A window of 90 x 74 mm in the instrument's steel rear panel gives a screwdriver access to the power supply's terminals. Design the plate that closes it and carries the mains inlet. The inlet's leads are pushed on while the plate is held outside, then the plate is fixed.

From the window's middle, x to the machine's right seen from the front and z up: four M3 threads in the panel lie at (±50.5, ±30). The inlet's middle is at (-20, -7). It is a screwed IEC C14 unit with switch and fuse, cut-out 27.5 x 47.5 mm, upright, with two M3 screws 40 mm apart across it.

Right of x 17 the plastic cover lies over the plate, 4 mm from the panel at the tightest place; screw heads must fit there too. Plugs are pushed and pulled by hand. No finger may reach the mains side. Indoor use; 500 a year.

A flat plate does this job: 1.5 mm galvanised steel, laser-cut, with its edges deburred because hands hold it during wiring. Steel keeps the earthed enclosure closed around the mains parts.

At 112 x 86 mm it laps the window by 11 mm at the sides and 6 mm above and below. The side laps hold the four 3.4 mm screw holes, each centred 5.5 mm from the plate's edge.

Sheet thickness and a low M3 button head, 1.65 mm high, add up to 3.15 mm, which passes under the cover's 4 mm.

The inlet's cut-out is 27.5 x 47.5 mm with 2 mm corners. Its two screws go into M3 clinch nuts pressed into the plate, since 1.5 mm of sheet gives only three turns of thread. So the inlet comes away with the plate, and no loose nut can drop among live terminals.

The part in CadQuery (millimetres):

```python
"""Inlet plate. Shuts the rear panel's window, through which the supply is wired. The inlet gets its receptacles before the plate is screwed on; the cover hides two of the screws.
Drawn in its place in the machine: the window's middle lies at x 265, z 77, the panel's outer face at y 504, and y points to the rear."""

import cadquery as cq

PANEL_T = 1.5
REAR_PANEL_Y = 504
SERVICE_AT = (265, 77)
INLET_PLATE = (112, 86)
INLET_PLATE_SCREWS = (101, 60)
INLET_AT, INLET_CUTOUT, INLET_SCREW = (245, 70), (27.5, 47.5), 20  # IEC 60320 C14 with switch and fuse
CLEAR = {3: 3.4, 4: 4.5, 5: 5.5}
CLINCH = {3: (4.2, 6.3, 1.5), 4: (5.4, 7.9, 2), 5: (6.4, 8.7, 2)}  # hole, body, height


def corners(x, y, middle=(0, 0)):
    return [(middle[0] + i * x / 2, middle[1] + j * y / 2) for i in (-1, 1) for j in (-1, 1)]


INLET_PLATE_HOLES = corners(*INLET_PLATE_SCREWS, SERVICE_AT)


def rounded(w, h, r, middle):
    """A panel-thick plate with rounded corners, its middle at (x, z)."""
    return (
        cq.Workplane("XZ", origin=(0, REAR_PANEL_Y, 0))
        .moveTo(*middle)
        .rect(w, h)
        .extrude(-PANEL_T)
        .edges("|Y")
        .fillet(r)
    )


plate = (
    rounded(*INLET_PLATE, 3, SERVICE_AT)
    .cut(rounded(*INLET_CUTOUT, 2, INLET_AT))
    .pushPoints([(INLET_AT[0] + x, INLET_AT[1]) for x in (-INLET_SCREW, INLET_SCREW)])
    .hole(CLINCH[3][0])
    .pushPoints(INLET_PLATE_HOLES)
    .hole(CLEAR[3])
)

result = plate
```
